This is the insulating body of a shielded RJ45 jack on a circuit board. Sizes in mm, back from its face and up from the board.

- Plug: mouth 11.9 x 6.8, floor 4.2 up, nose stop 8.8 back. The latch passes slots 6.3 and 4.06 wide, 8.4 and 10 above that floor, and holds 50 N behind a wall 2.4 thick.
- Eight contacts, 0.45 thick, pitch 1.02: tips 0.5 wide, 2.5 back and 3.25 up, preloaded upward, on ramps that rise rearward at 25°. Their 0.8 wide shanks go down at 20.6 and 22.6 back, with shoulders 3.5 up.
- Dust shutter, 10.4 wide, 11.5 at its foot: pivots 1.4 in diameter and 13.6 long, 3.1 back and 15 up. It swings 91.5° inward. Its spring's coil, 2 in outside diameter, lies round the pivot, 3.3 to 5 left of the middle as seen from the front.
- A sheet shield wraps the body. Its fingers enter the mouth at both sides, 9.4 up. A leaf 6 wide, at the front of its roof, dips 0.4 into the body's top. Tabs 2 wide fold under the body: one each side, 3.7 back, and two at the rear.
- Board holes 2.2 in diameter, at ±6.6 and 15 back.
- Room: 16.3 wide and high, 30 long.
- Survives soldering; V-0; 480,000 a year.

Glass-filled PBT V0 stands soldering heat and is stiff enough for the latch. The catch has two faces of 1.12 x 1.6 mm, so 50 N gives 14 MPa.

The body is 16 x 25 x 16 mm and open at the top. One core then forms the chamber from above, and a single slide forms the mouth. Contacts and shutter drop in from above, the pivots into open slots, and the shield closes them in. Draft is 0.6°, with the mouth's nominal size at its narrow end.

Two blocks, one each side, stop the plug's nose and leave the middle free for contacts. At the front a comb with 0.65 mm slots guides the contact tips, and a ledge over them holds the preload. It reaches 3 mm back, so as the contacts go in, their tips must be sprung 0.6 mm behind their final place to pass it.

Slits in the floor are 0.43 mm wide for the 0.45 mm contacts, so they grip until soldering, and funnels lead the tails in. Grooves beside the mouth make room for the shield's fingers. Two 2 mm pegs locate the jack on the board.

The part in CadQuery (millimetres):

```python
"""Jack housing."""

from math import cos, radians, tan
import cadquery as cq

JACK_W = 16
JACK_L = 25
JACK_H = 16
JACK_FLOOR = 4.2
JACK_WALL = 1.3
DRAFT = 0.6
MOUTH_W, MOUTH_H, CATCH, PLUG_STOP = 11.9, 6.8, 2.4, 8.8  # IEC 60603-7
LATCH_SLOTS = [(6.3, 8.4), (4.06, 10)]  # width and height over the floor
CONTACT_PITCH = 1.02  # IEC 60603-7
THROAT_W, CHAMBER_W, CHAMBER_FLOOR, UNDER_FLOOR, STOP_L, STOP_H, CORE_R = 10.7, 12.2, 3.5, 0.65, 2, 6.4, 0.3
COMB_SLOT, COMB_Y, COMB_FOOT, LEDGE_Y, WELL = 0.65, (-2.25, -3.2), 1.4, -3, (8.6, 7.6)
PEG_D, PEG_L, PEGS = 2, 2.6, [(-6.6, -15), (6.6, -15)]
MOUTH_Z = JACK_FLOOR + MOUTH_H / 2
CONTACT_T = 0.45
CONTACT_SLOPE = 25
CONTACT_TIP = (-2.5, 3.25)
CONTACT_TAIL = {"Short contact": -20.6, "Long contact": -22.6}  # odd pins, even pins
CONTACT_SLIT = 0.8
GRIP = 0.02
FUNNEL = 0.3
PINS = {n: ((n - 4.5) * CONTACT_PITCH, CONTACT_TAIL["Short contact" if n % 2 else "Long contact"]) for n in range(1, 9)}
SHIELD_T = 0.25
FINGER_Z = 9.4
GROOVE_X, GROOVE_H, GROOVE_L = 6.9, 3.6, 5.4  # room for the fingers
LEAF_W = 6
LEAF_CUT = 0.3
LEAF_ROOM = 0.7
CRIMP_Y = -3.7
CRIMP_W = 2
SHUTTER_T = 1.4
PIVOT_L = 13.6
PIVOT_PLAY = 0.3
WIRE = 0.2
COIL_R = 0.9
COIL_X = 3.4
PIVOT = (-CATCH - SHUTTER_T / 2, JACK_H - COIL_R - WIRE / 2)


def mirrored(half):
    return half + [(-x, *rest) for x, *rest in reversed(half)]


def rearward_box(w, l, h, x=0, y=0, z=0):
    """A box that stands on z, centred on x, and runs rearward from y."""
    return cq.Workplane("XY", origin=(x, y - l / 2, z)).box(w, l, h, centered=(True, True, False))


def jack_mouth():
    """The room for the plug, its latch and the shield's fingers."""
    mouth = cq.Workplane("XY")
    for w, h, z, depth in (MOUTH_W, MOUTH_H, MOUTH_Z, PLUG_STOP), (2 * GROOVE_X, GROOVE_H, FINGER_Z, GROOVE_L):
        grow = 2 * depth * tan(radians(DRAFT))  # the standard's size holds at the narrow end
        mouth = mouth.union(
            cq.Workplane("XZ", origin=(0, 0, z)).rect(w + grow, h + grow).extrude(depth, taper=DRAFT)
        )
    for w, h in LATCH_SLOTS:
        mouth = mouth.union(rearward_box(w, CATCH, h - MOUTH_H / 2, z=MOUTH_Z))
    return mouth


def over_ramp(y):
    """The point of the contacts' upper face at y."""
    slope = radians(CONTACT_SLOPE)
    return y, CONTACT_TIP[1] + (CONTACT_TIP[0] - y) * tan(slope) + CONTACT_T / 2 / cos(slope)


def jack_underside():
    """The cores under the floor and for the shield's tabs, the comb and ledge that hold the contacts' tips, and the well into which they dip."""
    cores = rearward_box(THROAT_W, JACK_L - CATCH, UNDER_FLOOR, y=-CATCH)
    cores = cores.union(
        cq.Workplane("XY")
        .pushPoints([(0, CRIMP_Y), (0, -JACK_L + CRIMP_W / 2)])
        .box(JACK_W, CRIMP_W + 2 * SHIELD_T, UNDER_FLOOR, centered=(True, True, False))
    )
    comb_slot = (
        cq.Workplane("YZ")
        .polyline([
            (COMB_Y[0], 0),
            over_ramp(COMB_Y[0]),
            over_ramp(LEDGE_Y),
            (LEDGE_Y, JACK_FLOOR),
            (COMB_Y[1], JACK_FLOOR),
            (COMB_Y[1], 0),
        ])
        .close()
        .extrude(COMB_SLOT / 2, both=True)
    )
    for x, _ in PINS.values():
        cores = cores.union(comb_slot.translate((x, 0, 0)))
    return (
        cores
        .union(rearward_box(*WELL, JACK_FLOOR, y=COMB_Y[1]))
        .union(rearward_box(*WELL, COMB_FOOT, y=COMB_Y[0]))
    )


def slit(width, thickness, depth):
    """A slit that grips a shank which lies along x, with a funnel at its upper end."""
    half = (thickness - GRIP) / 2
    return (
        cq.Workplane("YZ")
        .polyline(mirrored([(half, 0), (half, depth - 2 * FUNNEL), (half + FUNNEL, depth)]))
        .close()
        .extrude(width / 2, both=True)
    )


contact_slit = slit(CONTACT_SLIT, CONTACT_T, CHAMBER_FLOOR)
housing = (
    cq.Workplane("XY")
    .rect(JACK_W, 2 * JACK_L)
    .extrude(JACK_H, taper=DRAFT)
    .cut(rearward_box(2 * JACK_W, 2 * JACK_L, 2 * JACK_H, y=2 * JACK_L, z=-JACK_H / 2))
    .faces(">Z")
    .edges(">Y")
    .chamfer(SHIELD_T)
)

# The shutter swings through the throat, whose front wall is the latch's catch, into the chamber behind the plug
for w, front, rear, floor in (THROAT_W, CATCH, PLUG_STOP + 1, JACK_FLOOR + MOUTH_H), (CHAMBER_W, PLUG_STOP, JACK_L - JACK_WALL, CHAMBER_FLOOR):
    outline = cq.Sketch().rect(w, rear - front).vertices().fillet(CORE_R)
    housing = housing.cut(
        cq.Workplane("XY", origin=(0, -(front + rear) / 2, floor))
        .placeSketch(outline)
        .extrude(JACK_H - floor, taper=-DRAFT)
    )

for side in (-1, 1):  # the plug's stops
    housing = housing.union(
        rearward_box(
            (JACK_W - JACK_WALL - WELL[0]) / 2, STOP_L, STOP_H,
            x=side * (JACK_W - JACK_WALL + WELL[0]) / 4, y=-PLUG_STOP,
        )
    )

housing = housing.cut(jack_mouth()).cut(jack_underside())
for x, y in PINS.values():
    housing = housing.cut(contact_slit.translate((x, y, 0)))

# Seats of the shutter's pivots, and room for the spring's coil and the shield's leaf
housing = housing.cut(
    cq.Workplane("YZ")
    .center(PIVOT[0], PIVOT[1] + 1.1)
    .slot2D(2 + SHUTTER_T + PIVOT_PLAY, SHUTTER_T + PIVOT_PLAY, 90)
    .extrude(PIVOT_L / 2 + PIVOT_PLAY / 2, both=True)
)
coil_w = THROAT_W / 2 - COIL_X + 2 * WIRE
housing = housing.cut(
    rearward_box(
        coil_w, 2 * (COIL_R + WIRE), 3 * COIL_R,
        x=(THROAT_W - coil_w) / 2, y=PIVOT[0] + COIL_R + WIRE, z=JACK_H - 3 * COIL_R,
    )
)
housing = housing.cut(rearward_box(LEAF_W + 2 * LEAF_CUT, PLUG_STOP, LEAF_ROOM, z=JACK_H - LEAF_ROOM))

for x, y in PEGS:
    peg = cq.Solid.makeCone(PEG_D / 2 - 0.05, PEG_D / 2, PEG_L, pnt=cq.Vector(x, y, -PEG_L))
    housing = housing.union(cq.Workplane(obj=peg))
housing = housing.edges("<Z").chamfer(0.3)

result = housing
```
